Where do the cables meet the winding? That is this part's job, at each end of a cast 30 kV inductor.

It hangs under the inductor's lower cheek, a 12 mm laminate plate, and the cheek's underside is the datum. A blind hole, 10 mm in diameter and 6 deep, is there to locate it. Above the cheek come 4 mm of resin and then the winding, so nothing may pass through.

From below, an M4 round-head screw, 8 mm long, with a 9 mm spring washer clamps the winding's 2.5 mm lead and up to two lugs of 8 mm high-voltage cable. The peak current is 24 A, for fractions of a second. The part is bare at 30 kV, in dry air, and any corona from it would spoil the measurement. Crews replace cables now and then, so the thread has to last. 200 a year.

Bare metal at 30 kV needs a rounded shape, and the clamp needs a flat one. A short brass button gives both: brass conducts, holds an M4 thread well and turns quickly from bar.

The button is 24 mm in diameter and 18 mm high. Its lower rim has a 7 mm radius, which leaves a 10 mm flat, just enough for the 9 mm washer. The M4 thread is 10 mm deep, more than the 8 mm screw can use, and its drilled end stops inside the button.

On top, a peg of 9.8 mm diameter and 5.5 mm length enters the cheek's blind hole, with 0.1 mm all round and 0.5 mm at the end for adhesive. The wide shoulder round the peg is bonded to the cheek as well, and resists twisting when the screw is tightened. Nothing goes through, so 6 mm of laminate and the resin stay between the button and the winding.

CAD program (CadQuery, mm):

```python
"""Coil terminal, drawn upside down: z = 0 is the cheek's underside, and +Z points down from it."""

import cadquery as cq

PITCH = {3: 0.5, 4: 0.7, 5: 0.8, 6: 1, 8: 1.25, 10: 1.5, 12: 1.75, 20: 2.5}
CORE = {3: 2.5, 4: 3.3, 5: 4.2, 6: 5, 8: 6.8, 10: 8.5, 12: 10.2, 20: 17.5}
FIT = 0.2
TERMINAL_D, TERMINAL_H, TERMINAL_R = 24, 18, 7
TERMINAL_HOLE = 10
TERMINAL_PEG = 5.5
TERMINAL_THREAD = 10


def tapped(part, d, depth):
    """Blind threads, drilled two pitches deeper."""
    part = part.faces(">Z").workplane().hole(d, depth)
    return part.faces(">Z").workplane().hole(CORE[d], depth + 2 * PITCH[d])


terminal = (
    cq.Workplane("XY")
    .circle(TERMINAL_D / 2)
    .extrude(TERMINAL_H)
    .faces(">Z")
    .edges()
    .fillet(TERMINAL_R)
    .faces("<Z")
    .workplane()
    .circle((TERMINAL_HOLE - FIT) / 2)
    .extrude(TERMINAL_PEG)
)
terminal = tapped(terminal, 4, TERMINAL_THREAD)

result = terminal
```
